We need the stand for a floor-mounted robot arm, 200 a year. Datum is the floor, at the stand's centre. Four M16 floor inserts lie on a 466 mm square; the foot may cover 620 mm square. At 315 mm height it carries a steel plate, 354 mm square, held by four M16 screws on a 310 mm square.

The arm, its load and the plate weigh about 135 kg, and a hard stop tips them with up to 1,600 N m in any direction. A dish 106 mm across hangs down the middle to 283 mm above the floor, and the connector under it, about 55 mm across, to 248 mm. A fitter must plug its cable in by hand from the front. Shop floors are wet with coolant and a few millimetres out of level.

The loads are small for the size: 1,600 N m across the square's 659 mm diagonal is 2.4 kN on one anchor. What matters is a stiff, heavy box with flat seats, so I sand cast it in iron with 10 mm walls, tapering from 422 mm square above the foot to 362 mm at the top.

The deck is 36 mm thick to hold M16 threads 31 mm deep. Notches 11 mm deep leave four corner pads, so only these are milled on top. A 250 mm square opening lets the dish and connector hang through.

The hand opening is an oval 212 × 130 mm centred at 177 mm. Its top edge, at 242 mm, lies just under the connector.

The foot is 552 mm square and 32 mm thick. Reliefs 10 mm high leave pads at the corners, under the anchors, and at the middle of each side. The side pads carry threaded M12 holes for levelling screws.

The model, in FreeCAD:

```python
"""Pedestal."""

import math
import FreeCAD as App
import Part
from FreeCAD import Vector

FOOT, FOOT_HIGH, FOOT_CORNER, FOOT_SLOPE = 552, 32, 24, 5
FOOT_BOLTS, LEVEL_BOLTS = 466, 494
RELIEF_FROM, RELIEF_TO, RELIEF_HIGH = 36, 200, 10
PEDESTAL_LOW, PEDESTAL_TOP, PEDESTAL_HIGH, PEDESTAL_CORNER = 422, 362, 315, 14
NOTCH_WIDE, NOTCH_DEEP = 160, 11
OVAL_WIDE, OVAL_HIGH, OVAL_AT = 212, 130, 177
PEDESTAL_WALL, DECK, DECK_HOLE = 10, 36, 250
PLATE_BOLTS = 310
COARSE = {2.5: 0.45, 3: 0.5, 4: 0.7, 5: 0.8, 6: 1, 8: 1.25, 10: 1.5, 12: 1.75, 16: 2}
TAP_DRILL = {2.5: 2.05, 3: 2.5, 4: 3.3, 5: 4.2, 6: 5, 8: 6.8, 10: 8.5, 12: 10.2, 16: 14}
CLEAR = {2.5: 2.9, 3: 3.4, 4: 4.5, 5: 5.5, 6: 6.6, 8: 9, 10: 11, 12: 13.5, 16: 17.5}
Z = Vector(0, 0, 1)


def bore(place, d, depth):
    """A cutter going down from a place on the surface."""
    over = 0.2
    return Part.makeCylinder(d / 2, depth + over, place - Z * depth)


def tapped(places, m, depth, through=False):
    tools = [bore(p, m, depth) for p in places]
    if not through:
        tools += [bore(p, TAP_DRILL[m], depth + 2 * COARSE[m]) for p in places]
    return tools


def clear(places, m, depth):
    return [bore(p, CLEAR[m], depth) for p in places]


def circle(d, count, z):
    """Places on a bolt circle."""
    angles = [2 * math.pi * k / count for k in range(count)]
    return [Vector(d / 2 * math.cos(a), d / 2 * math.sin(a), z) for a in angles]


def corners(x, y, z):
    return [Vector(i * x / 2, j * y / 2, z) for i, j in ((1, 1), (-1, 1), (-1, -1), (1, -1))]


def square(side, corner, z):
    """The outline of a square with rounded corners."""
    half = side / 2
    flat = half - corner
    middle = flat + corner * math.sqrt(0.5)
    edges = []
    for k in range(4):
        turn = App.Rotation(Z, 90 * k)
        a, b, c, d = [turn.multVec(Vector(x, y, z)) for x, y in ((half, -flat), (half, flat), (middle, middle), (flat, half))]
        edges += [Part.LineSegment(a, b).toShape(), Part.Arc(b, c, d).toShape()]
    return Part.Wire(edges)


def edges_at(shape, z):
    return [e for e in shape.Edges if abs(e.CenterOfMass.z - z) < 0.01]


def channel(points, reach, z, radius):
    """A bar along y, reaching equally far each way, its long edges at height z rounded."""
    outline = [Vector(x, -reach, height) for x, height in points]
    bar = Part.Face(Part.makePolygon(outline + outline[:1])).extrude(Vector(0, 2 * reach, 0))
    return bar.makeFillet(radius, [e for e in edges_at(bar, z) if abs(e.CenterOfMass.y) < 0.01])


def pedestal_side(z):
    return PEDESTAL_LOW + (PEDESTAL_TOP - PEDESTAL_LOW) * (z - FOOT_HIGH) / (PEDESTAL_HIGH - FOOT_HIGH)


def pedestal_block(stock=0):
    """The pedestal's outside, with stock for machining on the deck."""
    top, half, floor = PEDESTAL_HIGH + stock, NOTCH_WIDE / 2, PEDESTAL_HIGH - NOTCH_DEEP
    foot = Part.makeLoft([square(FOOT, FOOT_CORNER, 0), square(FOOT - 2 * FOOT_SLOPE, FOOT_CORNER, FOOT_HIGH)], True)
    foot = foot.makeFillet(5, edges_at(foot, FOOT_HIGH))
    body = Part.makeLoft([square(PEDESTAL_LOW, PEDESTAL_CORNER, FOOT_HIGH), square(pedestal_side(top), PEDESTAL_CORNER, top)], True)
    block = foot.fuse(body).removeSplitter()
    inside = PEDESTAL_LOW / 2 + 1
    block = block.makeFillet(8, [e for e in edges_at(block, FOOT_HIGH) if max(abs(e.CenterOfMass.x), abs(e.CenterOfMass.y)) < inside])
    mouth_half = half + 0.5 * (top + 1 - floor)
    notch = channel([(-half, floor), (half, floor), (mouth_half, top + 1), (-mouth_half, top + 1)], FOOT, floor, 3)
    for angle in (0, 90):  # between the deck's four pads
        block = block.cut(notch.rotated(Vector(), Z, angle))
    return block.removeSplitter()


def pedestal_reliefs(past=1):
    """The channels between the pads under the foot."""
    spread = 0.3 * (RELIEF_HIGH + past)
    a, b = RELIEF_FROM, RELIEF_TO
    relief = channel([(a - spread, -past), (b + spread, -past), (b, RELIEF_HIGH), (a, RELIEF_HIGH)], FOOT / 2 + 10, RELIEF_HIGH, 4)
    middle = Part.makeLoft([square(2 * (RELIEF_TO - 20 + spread), 20, -past), square(2 * (RELIEF_TO - 20), 20, RELIEF_HIGH)], True)
    return middle.multiFuse([relief.rotated(Vector(), Z, angle) for angle in (0, 90, 180, 270)]).removeSplitter()


def pedestal_room(past=1):
    """The hollow with its corner gussets, the openings in floor and deck, and the oval opening."""
    floor, deck, top = RELIEF_HIGH + PEDESTAL_WALL, PEDESTAL_HIGH - DECK, PEDESTAL_HIGH + past
    rows = ((floor, 14), (deck - 90, 14), (deck, 75))  # height and corner radius
    room = Part.makeLoft([square(pedestal_side(z) - 2 * PEDESTAL_WALL, corner, z) for z, corner in rows], True, True)
    room = room.makeFillet(6, edges_at(room, deck) + edges_at(room, floor))
    deck_hole = Part.makeLoft([square(DECK_HOLE - 0.06 * (z - PEDESTAL_HIGH), 50, z) for z in (deck, top)], True)
    floor_hole = Part.makeLoft([square(DECK_HOLE + 0.06 * (floor - z), 50, z) for z in (-past, floor)], True)
    r = OVAL_HIGH / 2
    x = OVAL_WIDE / 2 - r
    low, high = OVAL_AT - r, OVAL_AT + r
    oval = Part.Wire([
        Part.LineSegment(Vector(-x, 0, low), Vector(x, 0, low)).toShape(),
        Part.Arc(Vector(x, 0, low), Vector(x + r, 0, OVAL_AT), Vector(x, 0, high)).toShape(),
        Part.LineSegment(Vector(x, 0, high), Vector(-x, 0, high)).toShape(),
        Part.Arc(Vector(-x, 0, high), Vector(-x - r, 0, OVAL_AT), Vector(-x, 0, low)).toShape(),
    ])
    opening = Part.Face(oval).extrude(Vector(0, -(PEDESTAL_LOW / 2 + past), 0))
    return room.multiFuse([deck_hole, floor_hole, opening])


def pedestal_holes():
    return (clear(corners(FOOT_BOLTS, FOOT_BOLTS, FOOT_HIGH), 16, FOOT_HIGH)
            + tapped(circle(LEVEL_BOLTS, 4, FOOT_HIGH), 12, FOOT_HIGH, through=True)
            + tapped(corners(PLATE_BOLTS, PLATE_BOLTS, PEDESTAL_HIGH), 16, 31))


part = pedestal_block()
part = part.cut(pedestal_room()).cut(pedestal_reliefs())
for tool in pedestal_holes():
    part = part.cut(tool)

result = part
Part.show(result)
```
